Six power switches under a round circuit board must lose about 1.5 W to the motor housing below. We need the piece that leads it there, 2,000 a year.

Origin: the joint axis at the board's underside. Depth counts toward the motor; x and y are seen from the board's outer side.

- Switches, 6 × 5 × 1, longer along y: x = −16.8, −23 and −29.2, at y = −3.9 and −15.5. They need 1 mm of soft gap filler (3.5 W/m·K).
- Between the two rows, live socket pins stand 1.6 deep from x = −15.5 to −30.5, around y = −9.7.
- An encoder ring, Ø56, spins at depth 4.95. Keep 1 mm away.
- A brake, Ø72, begins at depth 8.
- The housing's rear face, flat to Ø89, lies at depth 22. It has two M3 threads, 5 deep, on Ø79 at 187° and 202°.

The board goes on after your piece. Dry, inside the arm.

The heat has to pass over a spinning ring and down past a brake, so the piece is a stepped bracket, milled from 6061 flat bar.

Two fingers, 7 wide and 1.8 thick, lie under the switches at depth 2 to 3.8. That leaves 1 mm for the filler and 1.15 to the ring. A 6 mm slot between them clears the live pins. Outside the ring, from radius 29.5, the section thickens to 5.5 and passes 0.5 over the brake. From radius 36.5 a foot 20 wide and 8 deep goes down to the housing.

The filler costs 0.001 / (3.5 × 165 mm²) = 1.7 K/W, or 2.6 K at 1.5 W. The fingers add at most 0.0155 / (167 × 25 mm²) = 3.7 K/W, about 5.6 K. Thicker fingers would help, but the ring leaves no room.

Two M3 × 20 screws, sunk 4.5, reach 4.5 into the housing's 5 mm threads.

CAD program (OpenSCAD, mm):

```openscad
// Heat bridge L. Two fingers reach in between encoder ring and switches, either side of the motor's pins.

$fn = 96;
FINE = 360;  // facets of the large radii

SWITCH = [6, 5, 1];  // a transistor of the large drive board
FILLER = 1;  // the gap filler on it
// it leads their heat to the motor's housing
BRIDGE_WIDTH = 20;
BRIDGE_REACH = 9;
BRIDGE_PLATE = 1.8;
BRIDGE_STEP = 5.5;
BRIDGE_SLOT = 6;
BRIDGE_R = 44.5;
BRIDGE_SCREW_R = 39.5;
BRIDGE_SCREW_ANGLES = [187, 202];
BRIDGE_SCREW_SEAT = 4.5;
CLEARANCE = 3.4;
COUNTERBORE = 6;

// the motor's socket: where its mouth lies, along and across the way that it faces
pitch = 2.5;
pins = 12.9;
facing = 90;
along = 2;
across = 23;

coil = 8.5;
armature = 2;
disc = 2;
brake_plate = 1.5;
post = 8;
brake_r = 36;
encoder_r = 28;
switch_pitch = 6.2;

PROUD = 0.1;  // a cutting body stands so far out of the face that it opens

// Under the board: the bridge's top, the underside of its fingers and of its step, and its foot on the motor's housing.
top = -SWITCH[2] - FILLER;
fingers = top - BRIDGE_PLATE;
step = top - BRIDGE_STEP;
foot = -coil - armature - disc - brake_plate - post;

// Its step clears the encoder ring, and its foot the brake.
step_r = encoder_r + 1.5;
foot_r = brake_r + 0.5;


// On the board's underside, in the middle of the motor socket's pins; x is the way that the socket faces.
module motor_pins() {
    rotate(facing)
        translate([along + pitch / 2 - pins, across])
            children();
}

module slot(length, width) {
    hull()
        for (y = [-length / 2, length / 2])
            translate([0, y])
                circle(d = width);
}

module outline() {
    intersection() {
        motor_pins()
            translate([0, -BRIDGE_REACH])
                difference() {
                    translate([-BRIDGE_WIDTH / 2, 0])
                        square([BRIDGE_WIDTH, BRIDGE_R]);
                    slot(2 * (BRIDGE_REACH + switch_pitch + 1), BRIDGE_SLOT);
                }
        circle(BRIDGE_R, $fn = FINE);
    }
}

module clearing(r, level) {
    translate([0, 0, foot - PROUD])
        cylinder(r = r, h = level - foot + PROUD, $fn = FINE);
}

module bridge_holes() {
    for (angle = BRIDGE_SCREW_ANGLES)
        rotate(angle)
            translate([BRIDGE_SCREW_R, 0, 0]) {
                translate([0, 0, foot - PROUD])
                    cylinder(d = CLEARANCE, h = top - foot + 2 * PROUD);
                translate([0, 0, top - BRIDGE_SCREW_SEAT])
                    cylinder(d = COUNTERBORE, h = BRIDGE_SCREW_SEAT + PROUD);
            }
}

module bridge() {
    difference() {
        translate([0, 0, foot])
            linear_extrude(top - foot)
                outline();
        clearing(step_r, fingers);
        clearing(foot_r, step);
        bridge_holes();
    }
}

bridge();
```
